Job: carry the hand of a desktop robot arm on its wrist servo, which sits between this piece's two sides.

All positions are from the wrist's pivot axis and the hand's centre line.
- Horn side: 22 mm horn, four M2 threads on a 16 mm circle.
- Idler side: 7.7 mm sleeve. Its washer and the horn's face are 40.8 mm apart.
- The hand's flat plate lies 27.5 mm from the pivot. Its M2 screws arrive from outside at 8 mm above the centre line, ±16 mm aside, and 8 mm below, ±8 mm aside. A hex key alone must undo them.
- The gripper servo's sockets lie behind that plate, 12.5 to 18.1 mm below the centre line and 20.4 mm wide. Plugs enter through the idler side, with the hand assembled.
- The wrist swings 100° each way; the servo's flanges are 32 mm wide.
- 1.5 N m may act through the horn.
- Yearly need: 1,000, for indoor use.

Loose nuts behind the web would need a spanner between the two sides. The four hand screws therefore go into M2 threads tapped in the 1.5 mm sheet, nearly four turns each.

The part is a fork of aluminium 5052-H32, laser-cut, folded, tapped, tumbled and anodised. The cheeks stand 41.5 mm apart, 0.7 mm more than horn and washer need, so it slips over the servo. At 1.5 N m the web's end beside the horn-side cheek is twisted with up to 80 MPa in shear, where the sheet yields at roughly 100.

Lips 4.5 mm deep stiffen the web, and their edges lie 23 mm from the pivot. At 100° the servo's flange rises to about 19 mm beside them, so the swing is free.

A notch 20.4 mm wide runs through the web's lower edge and its lip, from 12.5 mm below the centre line. Through it a plug reaches the sockets, and a gripper lead can be changed without taking the hand apart.

The part in CadQuery (millimetres):

```python
"""Short bracket. y is the pivot axis, z points out to the hand, and +x is above the hand's centre line."""

import math
import cadquery as cq

M2 = 2
M2_HOLE = 2.2
GRID = 8  # hole pitch of the whole kit
SOCKET_Y = -15.3
SOCKET_W = 20.4
SOCKET_L = 5.6
SHEET_T, BEND_R = 1.5, 1.5
BRACKET_W = 25
BRACKET_GAP = 41.5
SHORT_REACH = 27.5
CHEEK_R, CHEEK_TAPER, PIVOT_D = 11, 12, 8
CHEEK_ROWS, CHEEK_PITCH = 16, 15
WINDOW_W, WINDOW_L, WINDOW_FROM_WEB = 10, 6, 8
LIP_SPAN, LIP_L, LIP_H = 32, 37, 4.5
WEB_WAY_W, WEB_WAY_L = 8, 11
WEB_HOLES = [(x, k * GRID) for x in (-GRID, GRID) for k in range(-2, 3)] + [(0, -GRID), (0, GRID)]
CHEEK_OUT = BRACKET_GAP / 2 + SHEET_T
PLUG_WAY, PLUG_WAY_END = SOCKET_Y + SOCKET_L / 2, -23  # the way through bracket and plate to the gripper servo's sockets
ADAPTER_CORNERS = [(GRID, side * 2 * GRID) for side in (-1, 1)]
ADAPTER_INNER = [(-GRID, side * GRID) for side in (-1, 1)]
HAND_TAPPED = ADAPTER_CORNERS + ADAPTER_INNER  # M2 in the short bracket's web


def cheek(reach, y_mid):
    """A bracket's cheek from its round end to the start of the bend; the pivot is the origin."""
    half, top = BRACKET_W / 2, reach - SHEET_T - BEND_R
    lean = math.atan2(CHEEK_TAPER, half) - math.acos(CHEEK_R / math.hypot(half, CHEEK_TAPER))
    x, y = CHEEK_R * math.cos(lean), CHEEK_R * math.sin(lean)
    rows = int((top - CHEEK_ROWS) // CHEEK_PITCH) + 1
    # cable window
    window = (
        cq.Workplane("XY", origin=(0, y_mid, reach - WINDOW_FROM_WEB))
        .box(WINDOW_W, 2 * SHEET_T, WINDOW_L)
        .edges("|Y")
        .fillet(0.8)
    )
    return (
        cq.Workplane("XZ", origin=(0, y_mid, 0))
        .moveTo(x, y)
        .threePointArc((0, -CHEEK_R), (-x, y))
        .lineTo(-half, CHEEK_TAPER)
        .lineTo(-half, top)
        .lineTo(half, top)
        .lineTo(half, CHEEK_TAPER)
        .close()
        .pushPoints([(0, 0)])
        .circle(PIVOT_D / 2)
        .polarArray(GRID, 0, 360, 8)
        .circle(M2_HOLE / 2)
        .pushPoints([(side * GRID, CHEEK_ROWS + k * CHEEK_PITCH) for k in range(rows) for side in (-1, 1)])
        .circle(M2_HOLE / 2)
        .extrude(SHEET_T / 2, both=True)
        .cut(window)
    )


def channel(plane, span, top, length):
    """A sheet bent down on both sides."""
    out, low = span / 2, top - LIP_H
    inner, bend = out - SHEET_T, BEND_R + SHEET_T
    return (
        cq.Workplane(plane)
        .moveTo(out, low)
        .lineTo(out, top - bend)
        .tangentArcPoint((out - bend, top), relative=False)
        .lineTo(bend - out, top)
        .tangentArcPoint((-out, top - bend), relative=False)
        .lineTo(-out, low)
        .lineTo(-inner, low)
        .lineTo(-inner, top - bend)
        .tangentArcPoint((bend - out, top - SHEET_T), relative=False)
        .lineTo(out - bend, top - SHEET_T)
        .tangentArcPoint((inner, top - bend), relative=False)
        .lineTo(inner, low)
        .close()
        .extrude(length / 2, both=True)
    )


def web_holes(reach, holes, diameter):
    return (
        cq.Workplane("XY", origin=(0, 0, reach))
        .pushPoints(holes)
        .circle(diameter / 2)
        .extrude(-SHEET_T)
    )


def bracket(reach, tapped_holes):
    part = channel("YZ", 2 * CHEEK_OUT, reach, BRACKET_W).union(channel("XZ", LIP_SPAN, reach, LIP_L))
    for side in (-1, 1):
        part = part.union(cheek(reach, side * (CHEEK_OUT - SHEET_T / 2)))
    web_way = (
        cq.Workplane("XY", origin=(0, 0, reach - SHEET_T / 2))
        .box(WEB_WAY_W, WEB_WAY_L, SHEET_T)
        .edges("|Z")
        .fillet(2)
    )
    return (
        part.cut(web_way)
        .cut(web_holes(reach, [hole for hole in WEB_HOLES if hole not in tapped_holes], M2_HOLE))
        .cut(web_holes(reach, tapped_holes, M2))
    )


folded = bracket(SHORT_REACH, HAND_TAPPED)
plug_way = (
    cq.Workplane("XY", origin=((PLUG_WAY + PLUG_WAY_END) / 2, 0, SHORT_REACH - LIP_H / 2))
    .box(PLUG_WAY - PLUG_WAY_END, SOCKET_W, LIP_H)
    .edges("|Z")
    .fillet(0.5)
)

result = folded.cut(plug_way)  # notch in the lower lip
```
